Cabinet and fuel tank stand side by side over the alternator, on two steel hoops. Four rails lie across the hoops, two under each box. One design should serve all four: 160 a year.

Lengthwise, from the front hoop's centre:
- The rear hoop is at 585 mm. Both are 40 mm tubes with level tops.
- The cabinet's floor has 11 mm holes at 75 and 535 mm.
- The tank has M8 threads, open downward, at 105 and 505 mm.
- Both boxes cover −110 to 650 mm; stay under them.

Sideways, from the line of holes, the cabinet's front edge is at 27 mm and its cable glands begin at 29 mm on the other side.

The tank is the heavier box: 200 l × 0.84 kg/l + about 35 kg of steel, or 2 kN. Its middle lies 220 mm from one rail and 90 mm from the other, so one rail gets 2 × 220 / 310 = 1.4 kN. Assume that the box doesn't help to bridge the hoops.

I use a plain flat, 670 × 50 × 8 mm, laser-cut from S235 and welded to both hoops. A flat keeps the boxes low and leaves their bolts open to a spanner from below.

**Thickness:** 1.4 kN spread over 585 mm gives 1,400 × 585 / 8 = 102,000 N mm. At 8 mm the section modulus is 50 × 8² / 6 = 533 mm³, so the stress is 192 MPa, below the steel's 235 MPa. A 6 mm flat would see 341 MPa and bend for good. The margin is thin, but in truth the tank is a stiff box that reaches past both hoops.

**Width:** 25 mm either side of the holes stays 2 mm inside the cabinet's front edge and 4 mm off the glands.

**Holes:** every rail has both pairs, 11 mm for the cabinet's M10 bolts and 9 mm for the tank's M8. Two stay empty in each rail, but all four rails are alike and can't be mixed up.

CAD program (CadQuery, mm):

```python
"""Shelf rail. x runs from the skid's front end, so the front hoop's centre is at 2535; y = 0 is the line of holes, z = 0 the top face."""

import cadquery as cq

HOOP_X = (2535, 3120)
SHELF_T = 8
TANK_BOLT_X = (2640, 3040)
SHELF_BOLT_X = (2610, 3070)
CLEARANCE = {4: 4.5, 5: 5.5, 6: 6.6, 8: 9, 10: 11, 12: 13.5, 16: 17.5, 20: 22}

x0, x1 = HOOP_X[0] - 65, HOOP_X[1] + 20

rail = cq.Workplane("XY").box(x1 - x0, 50, SHELF_T).translate(((x0 + x1) / 2, 0, -SHELF_T / 2))
shelf_holes = (
    cq.Workplane("XY")
    .pushPoints([(x, 0) for x in SHELF_BOLT_X])
    .circle(CLEARANCE[10] / 2)
    .extrude(-SHELF_T)
)
tank_holes = (
    cq.Workplane("XY")
    .pushPoints([(x, 0) for x in TANK_BOLT_X])
    .circle(CLEARANCE[8] / 2)
    .extrude(-SHELF_T)
)

result = rail.cut(shelf_holes).cut(tank_holes)
```
